When a driver presses a fork's tip on the ground, the fork's foot wants to leave the frame. This hook holds it. Heights are from the ground, depths from the fork's rear face.

The foot lies against a rail, 12.7 mm deep, from 63.9 to 102 mm high. Behind the rail a beam's underside is at 89.3 mm. The fork is 100 mm wide. Its rear face is straight above 55 mm and curves away below. The hook is welded to it before hardening.

The fork is hung at mid-frame, through a 176 mm gap in the rail, with the fork raised 13 mm. A tongue crosses that gap, its underside also at 89.3 mm. The fork then slides sideways, and the hook slips behind the rail's end. It should hold as close to the gap as possible.

5 kN up at the tip gives a pull of about 14 kN. Stay within 45 mm behind and at least 20 mm off the ground. 6,000 a year.

An upturned lug behind the rail does this, as wide as the fork, 100 mm, so that it catches the rail as near the gap as it can. It still passes the gap with 38 mm on each side.

The tongue limits its height. Raised 13 mm, the nose must stay under 89.3 mm, so it ends at 75.1 mm and passes with 1.2 mm to spare. The seat lies 2.5 mm below the rail, because this hook carries no weight. The throat is 14.2 mm for the 12.7 mm rail. Ramps at the seat's ends guide it onto the rail. The lead-in along the nose's tip does not, as the hook comes on sideways.

It is forged in S355, which can be welded and goes through the fork's furnace, and the throat is milled. The body is 28 mm deep. A 12 mm groove on both sides and along the bottom takes the weld. I estimate 125 MPa there under the tip load, to be tested.

The part in CadQuery (millimetres):

```python
"""Bottom hook. Drawn nose down, and fitted nose up.

y = 0 is the fork's rear face, with +y to the rear; z = 0 is the seat, 61.4 mm above the ground once fitted.
"""

from math import radians, tan
import cadquery as cq

THICK = 12.7
FORK_W = 100
HOOK_DRAFT, HOOK_CORNER_R, HOOK_EDGE_R = 5, 5, 3
THROAT, THROAT_R, NOSE_LEAD = THICK + 1.5, 0.762, 1.5
RAMP_L, RAMP_ANGLE = 10, 15  # both ends of the seat slope away from the rail, to lead it under the rail's end
LOW_HOOK_W = FORK_W
LOW_HOOK_D = 28
LOW_NOSE = 14
LOW_BEVEL = 12
LOW_HOOK_ROOT = 28
LOW_HOOK_SLOPE = 35


def hook_forging(width, depth, nose, root, bevel, root_slopes):
    """Widest at y = bevel, where the dies part. Toward the shank, y = 0, its sides close in at 45 deg: the grooves for the welds."""
    draft, back = tan(radians(HOOK_DRAFT)), depth - bevel
    front_slope, back_slope = (tan(radians(slope)) for slope in root_slopes)
    sections = []
    for y, side, tip, end in (0, bevel, bevel * draft, bevel * front_slope), (bevel, 0, 0, 0), (depth, back * draft, back * draft, back * back_slope):
        low, high = tip - nose, root - end
        section = cq.Sketch().rect(width - 2 * side, high - low).vertices().fillet(HOOK_CORNER_R - tip)
        sections.append(section.moved(cq.Location(cq.Vector(0, (low + high) / 2, -y))))
    return (
        cq.Workplane("XZ")
        .placeSketch(*sections)
        .loft(ruled=True)
        .faces(">Y")
        .edges()
        .fillet(HOOK_EDGE_R)
    )


def bottom_hook_forging():
    return hook_forging(LOW_HOOK_W, LOW_HOOK_D, LOW_NOSE, LOW_HOOK_ROOT, LOW_BEVEL, (45, LOW_HOOK_SLOPE))


def hook_throat(width, nose):
    """The room for the rail, with a ramp at each end of the seat and a lead-in on the nose."""
    flat, end, rise = width / 2 - RAMP_L, width / 2 + RAMP_L, 2 * RAMP_L * tan(radians(RAMP_ANGLE))
    throat = (
        cq.Workplane("XZ")
        .polyline([(-end, -2 * nose), (end, -2 * nose), (end, rise), (flat, 0), (-flat, 0), (-end, rise)])
        .close()
        .extrude(-THROAT)
        .faces(">Y")
        .edges()
        .filter(lambda e: e.Center().z > -1)  # the seat and its ramps
        .fillet(THROAT_R)
    )
    lead = (
        cq.Workplane("YZ")
        .polyline([(THROAT, NOSE_LEAD - nose), (THROAT, -2 * nose), (THROAT + nose + NOSE_LEAD, -2 * nose)])
        .close()
        .extrude(end, both=True)
    )
    return throat.union(lead)


result = bottom_hook_forging().cut(hook_throat(LOW_HOOK_W, LOW_NOSE))
```
